An upright shaft takes the drive of a rolling toy down to its wheels. Datum: the wheel axle's axis; levels in mm upward.

- A bevel pinion, bore 1.98, sits from 2.9 to 7.1. A spur gear, bore 1.98, sits from 21.9 to 26.9. Both turn with the shaft and find their levels without a gauge.
- The lower bearing is a plastic bore from 7.25 to 21.55, 3.1 across at its foot and slightly wider above. The upper is a 2.1 bore from 27.5 to 30.
- The shaft goes up through the lower bearing with the pinion already on. The spur gear follows from above.
- Nothing may reach below 2.9, where the axle turns.
- 140 rpm; 28 mN m running, 93 mN m stalled. The pinion's teeth then push sideways with 20 N at level 4.
- Greased, indoors; 100,000 a year.

Two gears need two stops, and the lower bearing is wide enough to hide them. The shaft is headed from 3 mm wire in C10C steel: the middle keeps that size, and both ends are extruded down to 2 mm. It is nickel-plated.

The thick part runs from level 7.1 to 21.9. Its ends are the shoulders for pinion and spur gear, and its length turns in the lower bore with 0.1 mm of clearance at the foot. The 2 mm ends are knurled under the gears. The upper knurl passes the 3.1 mm bore without scraping it. The shaft ends at 30, flush with the upper bearing, where it is plain.

The worst section is just under the lower shoulder. At a stall it bends at 20 × 3.1 / 0.785 = 79 MPa and twists at 93 / 1.57 = 59 MPa. Together that is about 130 MPa, well within this steel.

The part in FreeCAD (millimetres):

```python
"""Centre shaft. z = 0 is the floor, 12 mm below the wheel axle's axis.
Knurled under the bevel pinion and the spur gear; the knurls are not modelled. The upper one passes clear through the lower bearing's wider bore."""

import FreeCAD as App
import Part
from FreeCAD import Vector

LEAD_IN = 0.3
BEVEL_TOE = 2.9
BEVEL_HUB = 7.1
SHAFT_D = 2.0
SHOULDER = 0.5
SMALL_LEAD_IN = 0.2
GEAR_WEB = 1.4
GEAR_PAD = 0.2
OUTPUT_L = 5.0
WHEEL_D = 24
AXLE_Z = WHEEL_D / 2
LID_Z = 36.6
LID_LIP = 1.0
OUTPUT_GEAR_Z = LID_Z - LID_LIP - 0.1 - GEAR_WEB - GEAR_PAD
HOOD_Z = OUTPUT_GEAR_Z + OUTPUT_L + 0.6
TOP_BEARING_L = 2.5
SHAFT_FOOT_Z, SHAFT_TOP_Z = AXLE_Z + BEVEL_TOE, HOOD_Z + TOP_BEARING_L


def half_section(*points):
    """A polygon of (radius, height) corners, to revolve about Z."""
    corners = [Vector(r, 0, z) for r, z in points]
    return Part.Face(Part.makePolygon(corners + corners[:1]))


def stepped_section(d, foot, low, high, top):
    """Radius and height of a shaft with chamfered ends of diameter d, and shoulders at low and high."""
    r, cut, neck = d / 2, LEAD_IN, SMALL_LEAD_IN / 2
    return [(0, foot), (r - cut, foot), (r, foot + cut), (r, low - neck), (r + neck, low), (r + SHOULDER, low),
            (r + SHOULDER, high), (r + neck, high), (r, high + neck), (r, top - cut), (r - cut, top), (0, top)]


def centre_shaft_section():
    return stepped_section(SHAFT_D, SHAFT_FOOT_Z, AXLE_Z + BEVEL_HUB, OUTPUT_GEAR_Z, SHAFT_TOP_Z)


shaft = half_section(*centre_shaft_section()).revolve(Vector(0, 0, 0), Vector(0, 0, 1), 360)

result = shaft
Part.show(result)
```
